This piece joins the standing base of a palletizing arm to the fixed output of its waist reducer; the turret turns round it. Heights are from the base's top face, on the waist axis.

- Base: Ø160 bore; twelve M12 screws from below on Ø210; Ø8 dowel at radius 105.
- Reducer: Ø172 output, face at 24; nine M12 threads on Ø122 in three groups, screws from below; Ø8 pin at radius 61, standing out 10. Its turning case starts at 32 and is sealed against the output.
- A sleeve's collar, Ø78 x 4, is trapped under the reducer; the leads' bushing, pressed in from below, needs a Ø54 hole.
- Old grease leaves the reducer through a Ø6 hole at radius 68 and must get out sideways.
- The turret's skirt, Ø254 to Ø284, ends at 56, where a 4 mm notch marks the joint's zero against one in this piece. Screw heads sweep Ø249 above 48; a stop pin sweeps outside Ø284.

Dust must stay out. Tilt is 3,450 N m in work, 5,500 in an emergency stop. We build 300 a year.

The tilt goes from one screw ring to the other, so I make a thick floor with a thin fence round it. Ductile iron, sand cast, then turned and drilled, gives both in one piece.

The floor is 28 mm thick at the base's screws, all of it thread. In an emergency stop the most loaded of the twelve sees 2 × 5,500 / (12 × 0.105) = 8.7 kN, and of the reducer's nine 20 kN, both well within an M12.

A Ø159.88 spigot, 6 deep, centres the drum in the base, and a recess 4 deep centres the reducer. The collar's pocket is 4.1 deep, so the reducer seats on the drum and not on the collar.

The fence is Ø265 outside and Ø252 inside. It clears the screw heads by 1.5 mm and ends 1 mm under the skirt. That gap stops grit but not fine dust, which the reducer's own seal keeps out of its gears. Grease drops through a Ø6 hole into a cross hole, closed by an M8 x 1 plug in the side.

The model, in build123d:

```python
"""Waist drum. z = 0 on the floor, so the base's top face is at 88."""

import math
from typing import NamedTuple
from build123d import *

LEAD = 0.5  # lead-in chamfer
WIDE_PLAY = 0.12
PRESS = 0.02
FINE_PITCH = {8: 1, 12: 1.5, 25: 1.5, 32: 1.5}  # of grease plugs, glands and conduit fittings
PITCH = {3: 0.5, 4: 0.7, 5: 0.8, 6: 1, 8: 1.25, 10: 1.5, 12: 1.75}
TAP_DRILL = {3: 2.5, 4: 3.3, 5: 4.2, 6: 5, 8: 6.8, 10: 8.5, 12: 10.2}
CLEAR = {3: 3.4, 4: 4.5, 5: 5.5, 6: 6.6, 8: 9, 10: 11, 12: 13.5, 16: 18}
DRILL_POINT = 140
MARK_W, MARK_H = 4, 2  # zero marks: with a joint at zero, a 4 mm gauge key lies in the notches of both its links


def polar(r, angle, centre=(0, 0)):
    return (centre[0] + r * math.cos(math.radians(angle)), centre[1] + r * math.sin(math.radians(angle)))


def ring(r, count, first=0, centre=(0, 0)):
    return [polar(r, first + 360 * k / count, centre) for k in range(count)]


def groups(r, angles, middles=(90, 210, 330), centre=(0, 0)):
    return [polar(r, middle + angle, centre) for middle in middles for angle in angles]


def shifted(points, by):
    return [(u + by[0], v + by[1], *rest) for u, v, *rest in points]


def flipped(points):
    return [(u, -v) for u, v in points]


WAY = {"+X": (1, 0, 0), "-X": (-1, 0, 0), "+Y": (0, 1, 0), "-Y": (0, -1, 0), "+Z": (0, 0, 1), "-Z": (0, 0, -1)}
CUT = Mode.SUBTRACT


def sign(way):
    return 1 if way[0] == "+" else -1


def point(way, level, at=(0, 0)):
    return {"X": (level, at[0], at[1]), "Y": (at[0], level, at[1]), "Z": (at[0], at[1], level)}[way[-1]]


def seat(way, level, at=(0, 0), turn=0):
    """The place on a face whose z looks along way."""
    return Plane(point(way, level, at), (0, 1, 0) if way[-1] == "X" else (1, 0, 0), WAY[way]).location * Location((0, 0, 0), (0, 0, turn))


def polygon(corners):
    """A sketch through corners (u, v) or (u, v, radius)."""
    with BuildSketch() as sketch:
        with BuildLine():
            Polyline([c[:2] for c in corners], close=True)
        make_face()
        for u, v, *radius in corners:
            if radius and radius[0]:
                fillet(sketch.vertices().sort_by_distance((u, v, 0))[0], radius[0])
    return sketch.sketch


def wrap(circles):
    """A band laid anticlockwise round circles (u, v, r): each circle with the angles at which the band meets and leaves it."""
    leave = [math.degrees(math.atan2(b[1] - a[1], b[0] - a[0]) - math.acos((a[2] - b[2]) / math.dist(a[:2], b[:2]))) for a, b in zip(circles, circles[1:] + circles[:1])]
    return [(c, leave[k - 1], leave[k - 1] + (leave[k] - leave[k - 1]) % 360) for k, c in enumerate(circles)]


def oval(circles):
    """The sketch inside that band."""
    with BuildSketch() as sketch:
        if len(circles) == 1:
            with Locations(Pos(*circles[0][:2]) * Rot(Z=-35)):
                Circle(circles[0][2])
        else:
            arcs = [[polar(c[2], angle, c) for angle in (a, (a + b) / 2, b)] for c, a, b in wrap(circles)]
            with BuildLine():
                for k, arc in enumerate(arcs):
                    Line(arcs[k - 1][2], arc[0])
                    ThreePointArc(*arc)
            make_face()
    return sketch.sketch


def prism(axis, start, end, sketch, draft=0, edge=0, mode=Mode.ADD):
    """Extrudes a sketch along an axis, with draft, and rounds the far edge."""
    way = ("+" if end > start else "-") + axis
    face = sketch.face().mirror(Plane.XZ) if way in ("-X", "+Y", "-Z") else sketch.face()
    with BuildPart() as feature:
        extrude(face if face.normal_at().Z > 0 else -face, abs(end - start), taper=draft)
        if edge:
            fillet(feature.faces().sort_by(Axis.Z)[-1].outer_wire().edges(), edge)
    add(feature.part.moved(seat(way, start)), mode=mode)


def spun(profile):
    """The solid of revolution about z of a profile (r, z) or (r, z, radius)."""
    with BuildPart() as feature:
        revolve(polygon(profile).face().moved(Plane.XZ.location), Axis.Z)
    return feature.part


def turned(axis, profile, at=(0, 0), mode=Mode.ADD):
    add(spun(profile).moved(seat("+" + axis, 0, at)), mode=mode)


class Holes(NamedTuple):
    """Holes from the face at level. kind: drill, flat, ream, tap or fine (tap); sink: diameter and height of a counterbore or spot face above that level; cone: a countersink's diameter."""

    way: str
    level: float
    at: list
    d: float
    depth: float
    kind: str = "drill"
    through: bool = False
    sink: tuple = None
    cone: float = 0

    @property
    def pitch(self):
        return {"tap": PITCH, "fine": FINE_PITCH}.get(self.kind, {}).get(self.d, 0)

    @property
    def drill(self):
        return {"tap": TAP_DRILL.get(self.d), "ream": round(self.d - 0.2, 1)}.get(self.kind, self.d - self.pitch)

    @property
    def drilled(self):
        return self.depth + (0 if self.through else 1 if self.kind == "ream" else 2 * self.pitch)

    @property
    def tip(self):
        return 0 if self.kind == "flat" else self.drill / 2 / math.tan(math.radians(DRILL_POINT / 2))

    def solids(self):
        r, up = self.d / 2, self.sink[1] if self.sink else 0.5
        mouth = [(self.sink[0] / 2, up), (self.sink[0] / 2, 0), (r, 0)] if self.sink else [(self.cone / 2 + up, up), (r, r - self.cone / 2)] if self.cone else [(r, up)]
        step = [] if self.kind in ("drill", "flat") else [(self.drill / 2, -self.depth), (self.drill / 2, -self.drilled)]
        end = [(r, -self.depth - 1), (0, -self.depth - 1)] if self.through else [(r, -self.depth), *step, (0, -self.drilled - self.tip)]
        hole = spun([(0, up), *mouth, *end])
        return [hole.moved(seat(self.way, self.level, p)) for p in self.at]

    def threads(self):
        return [thread(self.d, point(self.way, self.level, p), point(self.way, self.level - sign(self.way) * self.depth, p), pitch=self.pitch) for p in self.at] if self.pitch else []


class Pocket(NamedTuple):
    """A face or a recess inside the band round circles, from top to floor."""

    way: str
    top: float
    floor: float
    circles: list

    def solids(self):
        with BuildPart() as feature:
            prism(self.way[-1], self.floor, self.top, oval(self.circles))
        return [feature.part]


class Slot(Pocket):
    """A narrow recess between two equal circles."""


def zero_mark(way, level, r0, r1, angle, centre=(0, 0), depth=MARK_H):
    """A notch along a radius."""
    return Slot(way, level + sign(way), level - sign(way) * depth, [(*polar(r, angle, centre), MARK_W / 2) for r in (r0, r1)])


class Pin(NamedTuple):
    """A dowel that clocks a link. Half of it is pressed into the part that carries it, unless held says otherwise."""

    d: int
    length: int
    at: tuple
    held: float = 0

    @property
    def depth(self):
        return self.held or self.length / 2

    def mirrored(self):
        return self._replace(at=flipped([self.at])[0])

    def seat(self, way, level):
        return Holes(way, level, [self.at], self.d, self.depth, "flat")

    def hole(self, way, level, centre=(0, 0), depth=0, through=False):
        return Holes(way, level, shifted([self.at], centre), self.d, depth or self.length - self.depth + 1, "ream", through)

    def tight_hole(self, way, level, depth=0, through=False):
        """In a link that carries it: P7, from an undersize reamer."""
        return Holes(way, level, [self.at], self.d - PRESS, depth or self.depth, "ream", through)

    def slip_hole(self, way, level):
        """In a reducer that its head slides into."""
        return self.hole(way, level)._replace(kind="flat")


def machine(cuts):
    """Takes the named faces, bores and holes out of the part that is being built."""
    for cut in cuts.values():
        add(cut.solids(), mode=CUT)


def thread(d, start, end, male=False, pitch=None):
    return {"male": male, "d": d, "pitch": pitch or PITCH[d], "from": list(start), "to": list(end)}


class Cycloid(NamedTuple):
    output: float  # radii: output flange, case, case flange, centre bore
    case: float
    flange: float
    bore: float
    nose: float  # heights: where the case begins, its flange from and to, where it ends
    flange0: float
    flange1: float
    end: float
    bearing: float  # width of each main bearing
    bolt: int
    bolts: tuple
    taps: tuple  # (size, depth, places) in the output face
    ratio: float
    rated: float  # N m: running, and while speeding up
    peak: float
    seal: float  # radius of the O-ring in the output face, inside the bolts
    case_pin: Pin
    output_pin: Pin
    outlets: tuple = ()  # grease ways through the output face, each with an O-ring
    reamed: tuple = ()  # holes of the screws' size through the case flange, for dowels

    def level(self, part):
        return round(part * self.end)

    def cuts(self):
        return {d: Holes("-Z", 0, list(at), d, depth, "tap") for d, depth, at in self.taps}


J1_MOTOR_ANGLE = 114
J1_CASE_BOLTS = [p for k, p in enumerate(ring(116.5, 16, J1_MOTOR_ANGLE)) if k % 8]  # none under the motor's pinion, nor opposite, where the case's pin sits
J1_OUTPUT_BOLTS = groups(61, (-22, 0, 22), (30, 150, 270))
J1_OUTLET = (0, 68)
OUTLET_D = 6
J1_CASE_PIN, J1_OUTPUT_PIN = Pin(8, 20, polar(116.5, J1_MOTOR_ANGLE + 180)), Pin(8, 20, polar(61, 330))
J1_GEAR = Cycloid(86, 99.5, 125, 37.6, 8, 34, 58, 68, 12, 10, tuple(J1_CASE_BOLTS), ((12, 23, tuple(J1_OUTPUT_BOLTS)),), 36.75, 1176, 2940, 35, J1_CASE_PIN, J1_OUTPUT_PIN, (J1_OUTLET,))
GREASE_PLUG_L = 8
HUB_TOP = 88
HUB_BORE = 160
DRUM_R = 132.5
DRUM_BOLTS = ring(105, 12, 15)
DRUM_PIN = Pin(8, 20, (105, 0))
J1_FACE = 112  # output face of the J1 reducer
SKIRT_Z = 144
DRUM_FOOT = HUB_TOP - 6
DRUM_FLOOR, DRUM_BORE, DRUM_TOP = J1_FACE + 4, 252, SKIRT_Z - 1
J1_SLEEVE_BORE = 54
COLLAR_D = 78
COLLAR_T = 4
COLLAR_PLAY = 0.1  # the drum seats on the reducer, whose O-ring presses the collar down and keeps it from turning
COLLAR_FLOOR = J1_FACE - COLLAR_T - COLLAR_PLAY
OUTLET_Z = 100  # old grease leaves under the reducer, and through the drum to a plug on its +y side
DRUM_CUTS = {
    "base bolts": Holes("-Z", HUB_TOP, DRUM_BOLTS, 12, DRUM_FLOOR - HUB_TOP, "tap", True),
    "output bolts": Holes("-Z", DRUM_FOOT, J1_OUTPUT_BOLTS, CLEAR[12], J1_FACE - DRUM_FOOT, through=True),
    "base dowel": DRUM_PIN.hole("+Z", DRUM_FLOOR, depth=DRUM_FLOOR - HUB_TOP, through=True),
    "output dowel": J1_OUTPUT_PIN.hole("+Z", J1_FACE),
    "grease way": Holes("+Y", DRUM_R, [(J1_OUTLET[0], OUTLET_Z)], 7, DRUM_R - J1_OUTLET[1] + OUTLET_D / 2),
    "grease outlet": Holes("+Y", DRUM_R, [(J1_OUTLET[0], OUTLET_Z)], 8, GREASE_PLUG_L + 2, "fine"),
    "grease drop": Holes("+Z", J1_FACE, [J1_OUTLET], OUTLET_D, J1_FACE - OUTLET_Z),
    "J1 zero mark": zero_mark("+Z", DRUM_TOP, DRUM_R - 0.5, DRUM_R + 3, 90, depth=10),
}
PILOT_R = HUB_BORE / 2 - WIDE_PLAY / 2
DRUM_UNDER = [(J1_SLEEVE_BORE / 2, DRUM_FOOT), (PILOT_R - LEAD, DRUM_FOOT), (PILOT_R, DRUM_FOOT + LEAD), (PILOT_R, HUB_TOP), (DRUM_R - 1, HUB_TOP), (DRUM_R, HUB_TOP + 1), (DRUM_R, DRUM_TOP)]
DRUM_INSIDE = [(DRUM_BORE / 2, DRUM_TOP), (DRUM_BORE / 2, DRUM_FLOOR), (J1_GEAR.output + LEAD, DRUM_FLOOR), (J1_GEAR.output, DRUM_FLOOR - LEAD), (J1_GEAR.output, J1_FACE), (COLLAR_D / 2 + 0.5, J1_FACE),
               (COLLAR_D / 2 + 0.5, COLLAR_FLOOR), (J1_SLEEVE_BORE / 2, COLLAR_FLOOR)]

with BuildPart() as drum:
    turned("Z", DRUM_UNDER + DRUM_INSIDE)
    machine(DRUM_CUTS)

result = drum.part
```
